A drive tray's lever is locked by this thumb latch, which must be easy to spot in the customer's hot-swap green, let go at 12 N or less, and hold square against a pull of up to 120 N. It rocks on a 2 mm pin in a lever pocket 8.2 mm high. From that pin, with y forward, the keeper is a fixed fin 1.5 wide centred on x = 0 with its rear face at y = -14.5, and the next fin begins at x = 14.2; the lever offers a rest at x = -3, y = -7.3 to -5.7, and allows 14 degrees of turn. A coil spring 4.6 across pushes on the latch at x = -3, y = 5, with 6.6 N at rest and 9 N when pressed; nothing may stand beyond y = 17.5, and plastics are UL 94 V-0.

The colour and the hook's shape both come free in a moulding, here tough polycarbonate V-0 in green. The latch is a rocker: thumb pad in front of the pin, hook behind it, so pressing the pad toward the spring swings the hook off the keeper.

The catch reaches 2.0 mm in behind the fin, past its full 1.5 width, with a square face and 0.3 of play. A turn of 14 degrees moves that face about 3.6 sideways, which clears the fin by 1.6. Behind the face a 30 degree ramp lets the hook push itself aside on closing.

At the middle of the thumb ribs, 7.5 from the pin, the spring's push comes to 4.4 N at first and 6 N at the end. A spur 7 behind the pin lies on the lever's rest and sets where the hook stands. The body is cored from both sides to a 1.6 web with walls to match, and parts at mid-height for a straight pull along the pin. A tapered peg holds the spring.

CAD program (FreeCAD, mm):

```python
"""Latch."""

from math import atan2, copysign, degrees, radians, tan
import FreeCAD as App
import Part
from FreeCAD import Vector

PLAY, FIT = 0.3, 0.1                                    # clearances: one that outlasts two pieces' tolerances, and that of a close seat
PIVOT = (-45, 15.5)
DRAFT = 1
SKIRT_Y = 11
FIN = 1.5
BOX_WALL = 1.6
LATCH_AT = (67.5, 10)
LATCH_H = 7.6
LATCH_PIN = 2
LATCH_FACE, LATCH_SIDE, PAD_TOP, HOOK_END = -3, 7, 13, -20.5
CATCH, CATCH_LAND, CATCH_RAMP = 2, 0.6, 30
SPUR_END = -7
RIB_R, RIB_YS = 0.7, [4.5 + 2 * i for i in range(4)]
SPRING_ARM = 5
PEG_D, PEG_L = 3, 2.5
STEM, BARB, CATCH_Y = FIN / 2 + PLAY, FIN / 2 - CATCH, SKIRT_Y - PLAY - PIVOT[1] - LATCH_AT[1]
HOOK_TIP = BARB + (CATCH_Y - CATCH_LAND - HOOK_END) * tan(radians(CATCH_RAMP))
SPUR = [(LATCH_FACE, SPUR_END, 0.3), (LATCH_FACE + BOX_WALL, SPUR_END, 0.6)]
LATCH = [*SPUR, (STEM, LATCH_FACE + 0.6, 0.8), (STEM, CATCH_Y, 0.3), (BARB, CATCH_Y), (BARB, CATCH_Y - CATCH_LAND, 0.5),
         (HOOK_TIP, HOOK_END, 1), (LATCH_SIDE, HOOK_END, 2), (LATCH_SIDE, PAD_TOP, 1.5), (1, PAD_TOP, 3), (LATCH_FACE, PAD_TOP - 2.5, 2)]
LATCH_CORE = [(STEM + BOX_WALL, HOOK_END + BOX_WALL, 0.6), (LATCH_SIDE - BOX_WALL, HOOK_END + BOX_WALL, 0.6), (LATCH_SIDE - BOX_WALL, PAD_TOP - BOX_WALL, 0.6),
              (1, PAD_TOP - BOX_WALL, 1.5), (LATCH_FACE + BOX_WALL, PAD_TOP - 3.3, 0.6), (LATCH_FACE + BOX_WALL, 2.8, 0.6), (STEM + BOX_WALL, 2.8, 1.5)]


def drafted(corners, z, height):
    """A drafted prism from counterclockwise corners, rounded where they give a radius."""
    up, rise = Vector(0, 0, 1), Vector(0, 0, height)
    inset = abs(height) * tan(radians(DRAFT))
    points = [Vector(c[0], c[1], z) for c in corners]
    faces, slants = [], []
    for i, corner in enumerate(corners):
        point = points[i]
        before = (point - points[i - 1]).normalize()
        after = (points[(i + 1) % len(points)] - point).normalize()
        turn = atan2(before.cross(after).z, before.dot(after))
        if len(corner) == 3:
            radius = copysign(corner[2], turn)          # negative in an inside corner
            reach = radius * tan(turn / 2)
            start, end = point - before * reach, point + after * reach
            arrive = (start, start + up.cross(before) * inset + rise)
            leave = (end, end + up.cross(after) * inset + rise)
            centre = start + up.cross(before) * radius
            axis = Vector(0, 0, copysign(1, turn))
            faces.append(Part.makeLine(*arrive).revolve(centre, axis, degrees(abs(turn))))
        else:
            mitre = (up.cross(before) - before * tan(turn / 2)) * inset
            arrive = leave = (point, point + mitre + rise)
        slants.append((arrive, leave))

    # Flat walls between the corners
    for i in range(len(slants)):
        a, b = slants[i - 1][1]
        c, d = slants[i][0]
        faces.append(Part.Face(Part.makePolygon([a, c, d, b, a])))

    # Close both ends
    edges = [e for f in faces for e in f.Edges]
    for level in (z, z + height):
        rim = [e for e in edges if all(abs(v.Z - level) < 1e-6 for v in e.Vertexes)]
        faces.append(Part.Face(Part.Wire(Part.sortEdges(rim)[0])))
    return Part.makeSolid(Part.makeShell(faces))


# Ribbed thumb pad in front of the pin, ramped hook behind it
rib_top = RIB_R - LATCH_H / 2 * tan(radians(DRAFT))
ribs = [Part.makeCone(RIB_R, rib_top, LATCH_H / 2, Vector(LATCH_SIDE - 0.2, y, 0)) for y in RIB_YS]
half = drafted(LATCH, 0, LATCH_H / 2).multiFuse(ribs).removeSplitter()

# Cored out down to a web
core = drafted(LATCH_CORE, LATCH_H / 2, (BOX_WALL - LATCH_H) / 2)
half = half.cut(core)

# Spring peg and pin hole
peg = Part.makeCone(
    PEG_D / 2,
    PEG_D / 2 - PEG_L * tan(radians(10)),
    PEG_L,
    Vector(LATCH_FACE + FIT, SPRING_ARM, 0),
    Vector(-1, 0, 0),
)
pin_hole = Part.makeCylinder((LATCH_PIN + PLAY) / 2, LATCH_H)
half = half.cut(pin_hole)
latch = half.multiFuse([half.mirror(Vector(0, 0, 0), Vector(0, 0, 1)), peg])

result = latch
Part.show(result)
```
